The two rear legs of a welded steel stand face each other 1430 mm apart and need a tie near the floor, which also carries two equipment trays, a connector plate and the foot of a cover panel. Taking widths from the middle, heights from the floor and depths forward from the legs' rear faces, the trays' runners are welded on at a height of 200, and M5 screws hold the trays through them from above at ±45 and ±655, 70 deep; the panel is held from below at a height of 100 by M5 screws at 0 and ±560, 50 deep; and the plate stands upright 20 deep, with M5 screws 210 to the right and 370 to the left, seen from the front, at a height of 147. The rear ends of the trays weigh about 350 N, and twelve stands are built a year.

Three flat faces are wanted, at heights of 100 and 200 mm and 20 mm in front of the legs' rear faces. A 100 mm square tube offers all three without added brackets. It is S235 like the legs it is welded to, sawn square to 1430 mm, and powder coated with the finished stand.

The load decides little. With 350 N in the middle the rail sags 350 x 1430³ / (48 x 210 000 x 3.1 million) = 0.03 mm.

The 6 mm wall is there for the threads. Nobody can hold a nut inside a closed tube, so all nine M5 threads are cut straight into the wall, which gives each about seven turns. Four are on top for the trays, three below for the panel and two behind for the connector plate.

The model, in build123d:

```python
"""Lower rear rail, about its own middle, which lies 150 over the floor and 70 in front of the legs' rear faces; y points to the rear."""

import math
from dataclasses import dataclass
from build123d import *

RIGHT = (1, 0, 0)
REAR = (0, 1, 0)
FRONT = (0, -1, 0)
UP = (0, 0, 1)
DOWN = (0, 0, -1)
HANGING = (Align.CENTER, Align.CENTER, Align.MAX)
STAND_Y = 70
LEG_X = 825
LEG_Y = 505
LEG = 220
FRAME_Z = (100, 526)
TUBE, TUBE_WALL, TUBE_X, TUBE_Y = 100, 6, LEG_X + 40, LEG_Y + 40
SHEET = 2
MOUNT_H = 20
MOUNT_STUD = (8, 23)
MOUNT_PITCH = (120, 50)
RUNNER_T = 3
TRAY_X = 350
TRAY_Z = FRAME_Z[0] + TUBE + RUNNER_T
PLATE_X = -80
PLATE_Z = (130, 490)
PLATE_T = 4  # trays and connector plate, which are tapped M3 and M4
SLOT_Y = (150, 240)
METRIC = {3: (0.5, 3.4, 5.5, 6.5, 2.5), 4: (0.7, 4.5, 7, 8, 3), 5: (0.8, 5.5, 8.5, 10, 4), 6: (1, 6.6, 10, 11, 5),
          8: (1.25, 9, 13, 15, 6), 10: (1.5, 11, 16, 18, 8), 12: (1.75, 13.5, 18, 20, 10), 16: (2, 18, 24, 28, 14), 30: (3.5, 33, 45, 48, 22)}
POINT = 0.5 / math.tan(math.radians(59))
LUG_THICK = 1
LOCK_WASHER_T = 0.5


def mid(pair):
    return (pair[0] + pair[1]) / 2


def span(pair):
    return pair[1] - pair[0]


def about(size, middle=0):
    return middle - size / 2, middle + size / 2


def row(count, pitch, middle=0):
    return [middle + (k - (count - 1) / 2) * pitch for k in range(count)]


def facing(point, way, y_way=None):
    """A place whose z points along way."""
    y_way = y_way or (REAR if way[2] else UP)
    return Plane(point, x_dir=Vector(y_way).cross(Vector(way)), z_dir=way).location


def grid(xs, ys, zs, way, y_way=None):
    return [facing((x, y, z), way, y_way) for x in xs for y in ys for z in zs]


def on(frames, places):
    """Each of the places in each of the frames."""
    frames, places = ([v] if isinstance(v, Location) else v for v in (frames, places))
    return [frame * place for frame in frames for place in places]


def on_left(place):
    plane = Plane(place)
    origin, y_way, way = ((-v.X, v.Y, v.Z) for v in (plane.origin, plane.y_dir, plane.z_dir))
    return facing(origin, way, y_way)


def both_sides(*places):
    return [*places, *map(on_left, places)]


def both_ends(*places):
    return [*places, *on(Rot(0, 0, 180), places)]


def within(place):
    """Lets the piece that stands at this place be built from its module's sizes."""
    return Locations(place.inverse())


def bore(places, d, depth):
    with Locations(*places):
        Cylinder(d / 2, depth, align=HANGING, mode=Mode.SUBTRACT)


def drill(places, d, depth):
    """A blind hole that ends in the drill's point."""
    section = Face(Wire.make_polygon([(0, 0, 0), (d / 2, 0, 0), (d / 2, 0, -depth), (0, 0, -depth - POINT * d)]))
    with Locations(*places):
        add(Solid.revolve(section, 360, Axis.Z), mode=Mode.SUBTRACT)


def core(d, pitch=None):
    """The tapping drill."""
    return math.ceil(round(10 * (d - (pitch or METRIC[d][0])), 3)) / 10


def run_on(d, depth):
    return depth + math.ceil(2 * METRIC[d][0])


def tap(places, d, depth, drilled=None, pitch=None):
    """A blind thread, with the core drill run on past it."""
    bore(places, d, depth)
    drill(places, core(d, pitch), drilled or run_on(d, depth))


@dataclass
class Screws:
    """One screwed joint. Places lie in the joint's face and point to the heads; grip is what lies under a head."""
    d: int
    length: int
    grip: float
    places: list
    standard: str = "ISO4762"

    def clear(self, frames=Location(), sunk=0):
        """The holes in the piece under the heads."""
        bore(on(frames, self.seats), METRIC[self.d][1], self.grip)
        if sunk:
            bore(on(on(frames, self.seats), Pos(0, 0, sunk)), METRIC[self.d][3], sunk)

    def countersink(self):
        """The holes under heads to ISO 10642."""
        with Locations(*self.seats):
            CounterSinkHole(METRIC[self.d][1] / 2, 1.12 * self.d, counter_sink_angle=90)

    def thread(self, frames=Location(), through=0):
        """The holes in the piece that takes the threads."""
        if through:
            bore(on(frames, self.places), self.d, through)
        else:
            tap(on(frames, self.places), self.d, math.ceil(self.length - self.grip + 1.5 * METRIC[self.d][0]))

    @property
    def seats(self):
        return on(self.places, Pos(0, 0, self.grip))


TUBE_LEVELS = (FRAME_Z[0] + TUBE / 2, FRAME_Z[1] - TUBE / 2)
FRONT_RAILS_AT, REAR_RAILS_AT = ([Pos(0, y, z) for z in TUBE_LEVELS] for y in (-TUBE_Y, TUBE_Y))
CROSS_RAIL_AT = Pos(0, mid(SLOT_Y) - STAND_Y, TUBE_LEVELS[1])
AIR_TRAY_AT, DRIVE_TRAY_AT = Pos(-TRAY_X, 0, TRAY_Z), Pos(TRAY_X, 0, TRAY_Z)
PLATE_AT = facing((PLATE_X, TUBE_Y + TUBE / 2, mid(PLATE_Z)), REAR)
PANEL_BONDS = both_ends(facing((500, TUBE_Y, FRAME_Z[1] - TUBE), DOWN, RIGHT), facing((TUBE_X, 0, FRAME_Z[1] - TUBE), DOWN, FRONT))
TRACK_BOND = facing((680, TUBE_Y + TUBE / 2, TUBE_LEVELS[1]), REAR)
FRAME_BONDS = [*grid((560, 380), [TUBE_Y - TUBE / 2], [TUBE_LEVELS[1]], FRONT), *PANEL_BONDS, *both_sides(TRACK_BOND)]
COVER_Z = FRAME_Z[1] + SHEET
DAMPER_AT = Pos(TUBE_X - MOUNT_PITCH[0] / 2, CROSS_RAIL_AT.position.Y, COVER_Z + MOUNT_H)  # over the cross rail's end
HEIGHT_VALVES_AT = [facing((x, s * (TUBE_Y + 20), COVER_Z), UP, (s, 0, 0)) for x, s in ((640, -1), (-640, -1), (0, 1))]
LONG_PANEL_SCREWS = Screws(5, 10, SHEET, grid(row(3, 560), [TUBE_Y + 20], [FRAME_Z[0]], DOWN), "ISO7380")
SIDE_PANEL_SCREWS = Screws(5, 10, SHEET, grid([TUBE_X + 20], about(560), [FRAME_Z[0]], DOWN), "ISO7380")
TRAY_SCREWS = Screws(5, 16, PLATE_T + RUNNER_T, grid(about(610), about(2 * TUBE_Y), [-RUNNER_T], UP), "ISO7380")
PAN_SCREWS = Screws(5, 12, 2 * SHEET, grid(about(600), [CROSS_RAIL_AT.position.Y], [FRAME_Z[1]], UP), "ISO7380")
MOUNT_STUDS = Screws(*MOUNT_STUD, SHEET, grid(*map(about, MOUNT_PITCH), [-MOUNT_H - SHEET], UP))
PLATE_SCREWS = Screws(5, 12, PLATE_T, grid(about(580), about(span(TUBE_LEVELS)), [0], UP), "ISO7380")
SMALL_UNIT_SCREWS = Screws(4, 8, 3, grid([0], about(84), [0], UP))
VALVE_SCREWS = Screws(4, 10, SMALL_UNIT_SCREWS.grip + SHEET, on(SMALL_UNIT_SCREWS.places, Pos(0, 0, -SHEET)))
COVER_SCREWS = Screws(5, 10, SHEET, grid(about(2 * TUBE_X), about(560), [FRAME_Z[1]], UP), "ISO7380")
EARTH_SCREWS = Screws(5, 10, LUG_THICK + LOCK_WASHER_T, FRAME_BONDS)
STAND_THREADS = [(LONG_PANEL_SCREWS, both_ends(Location())), (SIDE_PANEL_SCREWS, Location()), (TRAY_SCREWS, [AIR_TRAY_AT, DRIVE_TRAY_AT]),
                 (PLATE_SCREWS, PLATE_AT), (COVER_SCREWS, Location()), (VALVE_SCREWS, HEIGHT_VALVES_AT),
                 (PAN_SCREWS, Location()), (MOUNT_STUDS, both_sides(DAMPER_AT) + both_ends(on_left(DAMPER_AT))[1:]), (EARTH_SCREWS, Location())]
length = 2 * LEG_X - LEG
place = REAR_RAILS_AT[0]

with BuildPart() as part:
    with BuildSketch(Plane.YZ):
        RectangleRounded(TUBE, TUBE, 2 * TUBE_WALL)
        RectangleRounded(TUBE - 2 * TUBE_WALL, TUBE - 2 * TUBE_WALL, TUBE_WALL, mode=Mode.SUBTRACT)
    extrude(amount=length / 2, both=True)
    with within(place):
        for screws, frames in STAND_THREADS:
            screws.thread(frames, through=TUBE_WALL)

result = part.part
```
